The wiring in a robot's tool head needs a cover, which also ties the head's two side plates together. Datum: the robot's tool face at z = 0, its axis at x = y = 0.

1. Side plates: 64 mm apart. Their upper edge runs, in (x, z), through (25, 80), (0, 84), (−10, 66), (−46, 66), (−55, 98), (−128, 98). The cover is fixed to them for good, just below that edge.
2. A deck begins at x = 29.
3. Below the cover four M6 hold the head's foot, at (x, y) = (25, 0), (−25, 0), (0, 25), (0, −25). A straight 5 mm key must reach them from above with the cover on.
4. A small optical probe's holder stands on the upper level: two M3 from below at x = −107 and −97, y = 0. Its lead passes an 8 mm grommet hole at x = −82.
5. Load: up to 40 N across the head.
6. 3,000 a year.

One strip that follows the plates' edge closes the head with no joints across it. It is 64 mm wide, laser cut from 1.5 mm 5052-H32 and folded four times. This alloy bends without cracking and welds to the plates. The folds and the welded edges make it stiff against racking, so 40 N needs no thicker sheet. On the two level runs its face lies 0.25 mm below the plates' edge, ready for the weld.

The foot's screws decide the openings. An 8 mm hole at x = −25 passes the key to one screw. The two at y = ±25 lie under the first bend, where a round hole would be distorted by folding, so 8 mm wide slots run across the bend, from about x = −5 to 5. The fourth screw, at x = 25, is reached through the gap of about 8 mm between the strip's end at x = 21 and the deck. The whole head can then come off without taking the cover apart.

The part in build123d (millimetres):

```python
"""Tool hood. A hole and two slots let a straight key reach the flange's screws, so that the head comes off whole."""

from collections import namedtuple
from build123d import *

DOWN = (Align.CENTER, Align.CENTER, Align.MAX)
PITCH = {2: 0.4, 2.5: 0.45, 3: 0.5, 4: 0.7, 5: 0.8, 6: 1, 8: 1.25, 12: 1, 16: 1.5, 32: 1.5}
CLEAR = {2: 2.4, 2.5: 2.9, 3: 3.4, 4: 4.5, 5: 5.5, 6: 6.6, 8: 9}
HEAD = {2: 3.8, 2.5: 4.5, 3: 5.5, 4: 7, 5: 8.5, 6: 10, 8: 13}
GROMMET_HOLE = 8
TOOL_BOLT_R = 25
DECK_HALF = 32
HOOD = 1.5
PROBE_X = -120
HOLDER_SCREWS = (13, 23)
PROBE_LEAD_X = -82
KEY_HOLE = 8
Holes = namedtuple("Holes", "face spots d depth kind head fine", defaults=("drill", None, None))


def top(z):
    return Plane.XY.offset(z)


def clearance(face, spots, screw, depth, sunk=False):
    return Holes(face, spots, CLEAR[screw], depth, "drill", (HEAD[screw] + 0.5, screw + 0.2) if sunk else None)


def pitch_of(h):
    return h.fine or PITCH.get(h.d)


def pilot_drill(h):
    """Diameter and depth of the drill that goes before a tap or a reamer."""
    if h.kind == "tap":
        return h.d - pitch_of(h), h.depth + 2 * pitch_of(h)
    return (round(h.d, 1) - 0.2, h.depth + 0.6) if h.kind == "ream" else (h.d, h.depth)


def drill(*patterns):
    for h in patterns:
        d, depth = pilot_drill(h)
        with Locations(h.face), Locations(*h.spots):
            Cylinder(h.d / 2, h.depth, align=DOWN, mode=Mode.SUBTRACT)
            if depth > h.depth:
                Cylinder(d / 2, depth, align=DOWN, mode=Mode.SUBTRACT)
            if h.kind == "sunk":
                Cone(0, h.head / 2, h.head / 2, align=DOWN, mode=Mode.SUBTRACT)
            elif h.head:
                Cylinder(h.head[0] / 2, h.head[1], align=DOWN, mode=Mode.SUBTRACT)


HOOD_LINE = [(21, 77.7), (0.4, 82.5), (-9.4, 65), (-46.8, 65), (-55.8, 97), (-127, 97)]  # middle of the sheet
HOOD_Z = HOOD_LINE[-1][1] + HOOD / 2
KEY_SLOT = (5, 12)  # before and behind the first bend


def hood_holes():
    return [clearance(top(HOOD_Z), [(PROBE_X + x, 0) for x in HOLDER_SCREWS], 3, HOOD), Holes(top(HOOD_Z), [(PROBE_LEAD_X, 0)], GROMMET_HOLE, HOOD)]


before, corner, behind = (Vector(*p) for p in HOOD_LINE[:3])
ends = [corner + (p - corner).normalized() * long for p, long in zip((before, behind), KEY_SLOT)]
with BuildPart() as part:
    with BuildSketch(Plane.XZ):
        with BuildLine():
            FilletPolyline(*HOOD_LINE, radius=1.5 * HOOD)
        trace(line_width=HOOD)
    extrude(amount=DECK_HALF, both=True)
    with BuildSketch(*(Plane.XZ.offset(y) for y in (-TOOL_BOLT_R, TOOL_BOLT_R))):
        with BuildLine():
            FilletPolyline(ends[0], corner, ends[1], radius=1.5 * HOOD)
        trace(line_width=2 * HOOD)
    extrude(amount=KEY_HOLE / 2, both=True, mode=Mode.SUBTRACT)
    drill(Holes(top(HOOD_LINE[2][1] + HOOD), [(-TOOL_BOLT_R, 0)], KEY_HOLE, 2 * HOOD), *hood_holes())

result = part.part
```
